This conductor takes 100 A from a busbar down to copper on a ceramic substrate. From its screw's axis and the heat sink's face, the bar's seat is at z = 30.5 mm, over an M5 nut held in a plastic hood. The hood is lowered on after soldering. It has a slot, 13.6 mm in x by 1.2 mm, at y = 6; the slot's sleeve, 20.6 mm wide round a 15 mm mouth, ends at z = 21.5. Beside the slot a ridge, flat from y = 3.1 to 4.2, reaches z = 29.5. The substrate's copper, at z = 4, is free from x = 2 to 22.5 and y = 6.4 to 13. The bar pushes or pulls with 100 N, which the solder must not feel, and heights vary by 0.15 mm. Neighbouring terminals, 23 mm away in x and 13 mm wide, need 9 mm of air. Yearly need: 200,000.

Only an upright strip passes the slot, so the terminal is 13 x 1 mm copper, nickel plated, from a progressive die. Its pad is folded over the ridge once the hood and nut are in place. Bends have a 1.2 mm inside radius.

Shoulders 20 mm wide stop under the sleeve. Beyond the mouth they bear on about 4 mm², or 25 MPa at 100 N; a push goes into the ridge. The hood is thus held between shoulders and pad.

Below, an S-bend with arms at z = 9 and 13.5 mm gives way to height errors, which keeps their load on the solder low. The lower arm slants to set the foot 9 mm aside, onto the free copper. Its section narrows there to 9.6 mm², so 100 A gives 10.4 A/mm².

The pad is 13 mm square, 10 mm from its neighbours. Its 6.5 mm hole allows 0.75 mm of folding error round the screw, at the price of a narrow seat for the nut.

The part in OpenSCAD (millimetres):

```openscad
// Middle terminal.

$fn = 96;

LENGTH = 94;
BASE_T = 3;
GROOVE_Z = 23;
WALL = 1.5;
BOSS_Z = GROOVE_Z - WALL;
FOIL_T = 0.3;
TILE_T = 0.38;
TILE_Z = BASE_T + FOIL_T;
FOIL_Z = TILE_Z + TILE_T;
COPPER_Z = FOIL_Z + FOIL_T;
STRIP_T = 1;
BEND = 1.2;  // inside radius of all bent strip, in thicknesses: the bends lie along the rolling direction
PAD = 13;
PAD_HOLE = 6.5;
PAD_R = 1.2;
PAD_Z = 30.5;
LEG = (PAD - STRIP_T) / 2;
FOOT_L = 5;
MIDDLE_HEEL = 12;
MIDDLE_SHIFT = 9;
// S-bend between foot and leg
LOOP_Y = -5;
LOW_ARM_Z = 9;
HIGH_ARM_Z = 13.5;
SKEW_INSET = 2.2;
// shoulders that bear under the slot's sleeve
STOP_W = 20;
STOP_H = 4.5;
STOP_R = 0.5;
EPS = 0.01;

function reverse(list) = [for (i = [len(list) - 1 : -1 : 0]) list[i]];
function unit(v) = v / norm(v);
function left(u) = [-u.y, u.x];

// One edge of a strip with square bends, at distance d to the left of its middle line.
function strip_edge(points, radius, d) =
    let (n = len(points))
    concat(
        [points[0] + d * left(unit(points[1] - points[0]))],
        [for (i = [1 : n - 2])
            let (u = unit(points[i] - points[i - 1]),
                 v = unit(points[i + 1] - points[i]),
                 r = radius - d * cross(u, v))
            for (a = [0 : 360 / $fn : 90])
                points[i] + radius * (v - u) + r * (u * sin(a) - v * cos(a))],
        [points[n - 1] + d * left(unit(points[n - 1] - points[n - 2]))]
    );

// Strip bent along a middle line (y, z).
module bent_strip(points, thickness, width) {
    radius = (BEND + 0.5) * thickness;
    rotate([90, 0, 90])
        linear_extrude(width, center = true)
            polygon(concat(
                strip_edge(points, radius, -thickness / 2),
                reverse(strip_edge(points, radius, thickness / 2))
            ));
}

// Corners (y, z) of a terminal's middle line: foot, S-bend that takes up expansion and tolerance, leg, pad.
function terminal_path(heel) =
    let (foot_z = COPPER_Z + STRIP_T / 2, pad_z = PAD_Z - STRIP_T / 2)
    [[heel - FOOT_L, foot_z], [heel, foot_z], [heel, LOW_ARM_Z], [LOOP_Y, LOW_ARM_Z], [LOOP_Y, HIGH_ARM_Z],
     [LEG, HIGH_ARM_Z], [LEG, pad_z], [-PAD / 2, pad_z]];

// An outline, anticlockwise, from the corners of its right side.
function symmetric(side) = concat(side, reverse([for (p = side) [-p.x, p.y]]));

// Corners (x, z) of a terminal's right edge, with its shoulder.
function terminal_side(bottom, top) =
    [[PAD / 2, bottom], [PAD / 2, BOSS_Z - STOP_H], [STOP_W / 2, BOSS_Z - STOP_H],
     [STOP_W / 2, BOSS_Z], [PAD / 2, BOSS_Z], [PAD / 2, top]];

// Cutter that rounds both corners of a strip end; position is the middle of the end's lower edge.
module end_rounding(position) {
    translate(position)
        for (side = [0, 1])
            mirror([side, 0, 0])
                translate([-PAD / 2, 0, -EPS])
                    linear_extrude(STRIP_T + 2 * EPS)
                        difference() {
                            translate([-EPS, -EPS]) square(PAD_R + EPS);
                            translate([PAD_R, PAD_R]) circle(PAD_R);
                        }
}

heel = MIDDLE_HEEL;
shift = MIDDLE_SHIFT;

parting_z = (LOW_ARM_Z + HIGH_ARM_Z) / 2;
skew = [[0, -PAD], [0, LOOP_Y + SKEW_INSET], [shift, heel - FOOT_L], [shift, heel + STRIP_T]];

difference() {
    intersection() {
        bent_strip(terminal_path(heel), STRIP_T, LENGTH);
        union() {
            // leg and pad, with the shoulders' corners rounded inside and out
            rotate([90, 0, 0])
                linear_extrude(2 * PAD, center = true)
                    offset(r = STOP_R) offset(r = -2 * STOP_R) offset(delta = STOP_R)
                        polygon(symmetric(terminal_side(parting_z - STOP_R, PAD_Z + STOP_R)));
            // foot and low arm
            linear_extrude(parting_z)
                polygon(concat(
                    [for (p = skew) p + [PAD / 2, 0]],
                    reverse([for (p = skew) p - [PAD / 2, 0]])
                ));
        }
    }
    end_rounding([0, -PAD / 2, PAD_Z - STRIP_T]);
    end_rounding([shift, heel - FOOT_L, COPPER_Z]);
    translate([0, 0, PAD_Z - STRIP_T - EPS])
        cylinder(r = PAD_HOLE / 2, h = STRIP_T + 2 * EPS);
}
```
